A solder-wire feeder has a gear train beside its inner side wall, which is this piece. Positions are (V back from the front, W above the base), in mm; seen from the gears, V runs to the left. The datum face looks at the gears.

- Gear hubs, 13 across, turn at (30, 22.5) and (63.4, 40.6) and reach 3.6 behind the datum face.
- A hand-turned cam shaft has a 4 mm journal at (39, 53), which reaches 5.45 behind the datum face and is loaded with up to 50 N.
- The base takes M3 screws from below at V 24 and 86.
- A lid lies at W 62.8 from V 30.2 to 110, with M3 at V 56 and 94.
- A lower apron lies at W 45, with M3 at V 22; its front lies at V 1.2, with M3 at W 9 and 36.
- All screws lie 3.2 behind the datum face; free room ends at 17.
- 200 a year.

The wall has to take edge screws on three sides and let two gear hubs in. A 6.35 mm plate of 6061-T6 does both: an M3 thread fits in the middle of its edge, and the hubs can sink into it. The stepped outline, which follows lid and apron, is laser-cut. The rest is milled and drilled, and the plate is anodised.

Two pockets, 16 mm across and 4.5 mm deep, take the hubs with 1.5 mm round them and 0.9 mm behind. A closed floor of 1.85 mm remains, so fingers and wire ends stay out of the gears. Putting the hubs inside the wall also keeps the feeder narrower than a plain plate beyond them would.

The cam shaft runs directly in a 4.1 mm hole. At 50 N the pressure is 50 / (4 × 5.45) = 2.3 MPa, and it turns only when wire is threaded, so a bush would earn nothing.

The part in build123d (millimetres):

```python
"""Feeder inner plate left. Y is V and Z is W; X = 0 lies in the middle of the plate, and the datum face at X = -3.175."""

import math
from build123d import *

LEFT = -1
THIN = 1.21
PLATE_6 = 6.35
PITCH = {3: 0.5, 4: 0.7, 5: 0.8, 6: 1, 8: 1.25}
FEEDER_L = 110
FEEDER_STEP_V = 29
FEEDER_LOW = 45
FEEDER_HIGH = 62.8
FOOT_SCREW_V = (24, 86)
LID_SCREW_V = (56, 94)
APRON_SCREW_V = 22
APRON_SCREW_W = (9, 36)
DRIVE_GEAR = (1, 38)
JOURNAL_BORE = 4.1
FEED_MOTOR, MESH_ANGLE = (30, 22.5), 28.5
ROLLER_AT = tuple(c + DRIVE_GEAR[0] * DRIVE_GEAR[1] * f(math.radians(MESH_ANGLE)) for c, f in zip(FEED_MOTOR, (math.cos, math.sin)))
CAM_AT = (39, 53)
AXES = {"+X": (1, 0, 0), "-X": (-1, 0, 0), "+Y": (0, 1, 0), "-Y": (0, -1, 0), "+Z": (0, 0, 1), "-Z": (0, 0, -1)}
HANGING = (Align.CENTER, Align.CENTER, Align.MAX)
CUT = Mode.SUBTRACT


def on(side, level, points=((0, 0),)):
    """Places on the face that looks toward side; the points give the other two coordinates."""
    k = "XYZ".index(side[1])
    return [Plane((*p[:k], level, *p[k:]), x_dir=AXES["+X" if k else "+Y"], z_dir=AXES[side]).location for p in points]


def bore(places, d, depth):
    """A hole with a flat floor, or right through; at a thread's major diameter it is tapped."""
    with Locations(places):
        Cylinder(d / 2, depth, align=HANGING, mode=CUT)


def drill(places, d, depth):
    """A blind hole that ends in the drill's point."""
    bore(places, d, depth)
    with Locations([p * Pos(0, 0, -depth) for p in places]):
        Cone(0, d / 2, 0.3 * d, align=HANGING, mode=CUT)


def tap(places, m, depth):
    """A blind thread; its core hole goes three pitches deeper."""
    drill(places, round(m - PITCH[m], 1), depth + 3 * PITCH[m])
    bore(places, m, depth)


def handed(hand):
    """Handed pieces are drawn for the right half, and mirrored for the left."""
    if hand == LEFT:
        mirror(about=Plane.YZ, mode=Mode.REPLACE)


def feeder_plate(*points):
    with BuildSketch(Plane.YZ) as outline:
        Polygon(*points, align=None)
        fillet(outline.vertices().filter_by(lambda v: v.Y > 0), 2.5)
    extrude(outline.sketch, PLATE_6 / 2, both=True)


hand = LEFT

step = FEEDER_STEP_V + THIN
with BuildPart() as p:
    feeder_plate((THIN, 0), (FEEDER_L, 0), (FEEDER_L, FEEDER_HIGH), (step, FEEDER_HIGH), (step, FEEDER_LOW), (THIN, FEEDER_LOW))
    bore(on("+X", PLATE_6 / 2, [FEED_MOTOR, ROLLER_AT]), 16, 4.5)  # room for the gears' hubs
    bore(on("+X", PLATE_6 / 2, [CAM_AT]), JOURNAL_BORE, PLATE_6)
    tap(on("-Z", 0, [(0, v) for v in FOOT_SCREW_V]), 3, 8)
    tap(on("+Z", FEEDER_HIGH, [(0, v) for v in LID_SCREW_V]) + on("+Z", FEEDER_LOW, [(0, APRON_SCREW_V)]) + on("-Y", THIN, [(0, w) for w in APRON_SCREW_W]), 3, 6)
    handed(hand)

result = p.part
```
